In a robot arm's joint, a hollow shaft joins motor, brake and gear, and turns at up to 400 rpm with 4.5 N m at most. Measured back from the front of the gear's wave generator, it carries that generator (bore 24) from 0 to 20.2 mm, a 25 × 37 × 7 bearing from 23 to 30, a magnet rotor (bore 51) from 34.5 to 64.5, a second such bearing from 69 to 76, a brake hub (bore 24) from 81 to 103, and a code ring (bore 24.1) from 105.5 to 109.5. A cable sleeve of 18 mm passes through it at another speed, and a seal of 21.1 mm outside and 3 mm width, flush with the rear end, keeps grease in; fifteen are needed a year, and every gram is carried by the arm.

Torque hardly matters: at the 24.08 mm nose, with a 20 mm bore, 4.5 N m gives 3 MPa of shear. Mass and fits decide, so the shaft is turned from 7075-T6 bar and drilled through. The bore clears the sleeve by 1 mm all round.

Diameters fall from the middle to both ends, so each part slides on from its own side. Shoulders of 28 mm at 30 and 69 locate the bearings. The rotor is bonded on a 50.96 mm drum, against a 55 mm collar. Generator and brake hub are pressed on with 0.08 mm of interference, so no key weakens the thin wall.

The drum would be the heavy part. Six 8.5 mm holes run through it lengthwise and take out 6 × 57 × 32 = 10,900 mm³, or 31 g. The rear end is counterbored to 21 mm, 3 deep, for the seal.

The model, in build123d:

```python
"""Motor shaft. The front of the wave generator lies on z = -76, and the shaft runs back from there toward -z."""

from build123d import *

EDGE = 0.5  # usual lead-in on turned edges; this shaft's are 0.3
FIT = 0.04  # clearance of a spigot, taken off the shaft
TIGHT = 0.08  # interference of a press fit
CUP_32 = dict(d=110, w=14, z=-76, pilot_d=90, pilot=3, pcd=100, screw=5, teeth=81.3, boss_d=52, boss=6.8, bore=26, boss_pcd=40, boss_screw=8, hub_d=31.4, hub=6.2, shaft=24)
ARM_MOTOR = dict(d=85, stack=26, winding=5.5, gap_d=63, bore=51, rim=2.2)
SHAFT_D = 25
SHAFT_END_D = 24
MOTOR_BEARINGS_Z = (-106, -152)
END_PLATE_Z = -155
BRAKE_FLANGE = 3
STANDOFF_L = 30
BOARD_Z = END_PLATE_Z - BRAKE_FLANGE - STANDOFF_L
CODE_RING_GAP = 2.5
SHAFT_SEAL_D = 21
SHAFT_SEAL_W = 3
ARM_DRIVE = dict(cup=CUP_32, motor=ARM_MOTOR, stack_z=-138.5, shaft_bore=20, brake=(58, 26), lead_r=35.5, rated=281, peak=484)
DOWN = (Align.CENTER, Align.CENTER, Align.MAX)
FLIP = Rot(180, 0, 0)


def section(*corners, edge=EDGE):
    """Half section of a round piece through (diameter, z) corners, with its outside corners broken."""
    points = [Vector(d / 2, z) for d, z in corners]
    if sum(a.cross(b).Z for a, b in zip(points, points[1:] + points[:1])) < 0:
        points.reverse()
    outline = []
    for before, corner, after in zip(points[-1:] + points, points, points[1:] + points[:1]):
        a, b = before - corner, after - corner
        square = abs(a.normalized().dot(b.normalized())) < 0.01 and a.cross(b).Z < 0
        broken = edge and square and corner.X > 0 and min(a.length, b.length) > 2.4 * edge
        outline += [corner + a.normalized() * edge, corner + b.normalized() * edge] if broken else [corner]
    with BuildSketch(Plane.XZ) as half:
        Polygon(*outline, align=None)
    return half.sketch


def circle_of(pcd, count, z, start=0, down=False):
    """Places on a bolt circle; their z points out of the face."""
    return [Rot(0, 0, start + k * 360 / count) * Pos(pcd / 2, 0, z) * (FLIP if down else Pos()) for k in range(count)]


def moved(at, places, lift=0):
    return [at * p * Pos(0, 0, lift) for p in places]


def holes(places, d, depth):
    with Locations(*moved(Pos(), places, 0.2)):
        Cylinder(d / 2, depth + 0.2, align=DOWN, mode=Mode.SUBTRACT)


drive = ARM_DRIVE

cup, motor, stack, bore = (drive[key] for key in ("cup", "motor", "stack_z", "shaft_bore"))
front, rear, nose, tail = MOTOR_BEARINGS_Z[0], MOTOR_BEARINGS_Z[1] + 7, cup["shaft"] + TIGHT, SHAFT_END_D + TIGHT
rotor_front, hub_end, seat, end = stack + motor["stack"] + 2, cup["z"] - cup["w"] - cup["hub"], motor["bore"] - FIT, BOARD_Z + CODE_RING_GAP
with BuildPart() as shaft:
    revolve(section((bore, cup["z"] - 1), (nose, cup["z"] - 1), (nose, hub_end), (SHAFT_D, hub_end), (SHAFT_D, front), (28, front), (28, rotor_front + 2),
                    (motor["bore"] + 4, rotor_front + 2), (motor["bore"] + 4, rotor_front), (seat, rotor_front), (seat, stack - 2), (28, stack - 2),
                    (28, rear), (SHAFT_D, rear), (SHAFT_D, END_PLATE_Z - 2), (tail, END_PLATE_Z - 2), (tail, end),
                    (SHAFT_SEAL_D, end), (SHAFT_SEAL_D, end + SHAFT_SEAL_W), (bore, end + SHAFT_SEAL_W), edge=0.3), Axis.Z)
    if drive is ARM_DRIVE:  # holes under the rotor save weight
        holes(circle_of(39, 6, rotor_front + 2), 8.5, rotor_front + 4 - stack)

result = shaft.part
```
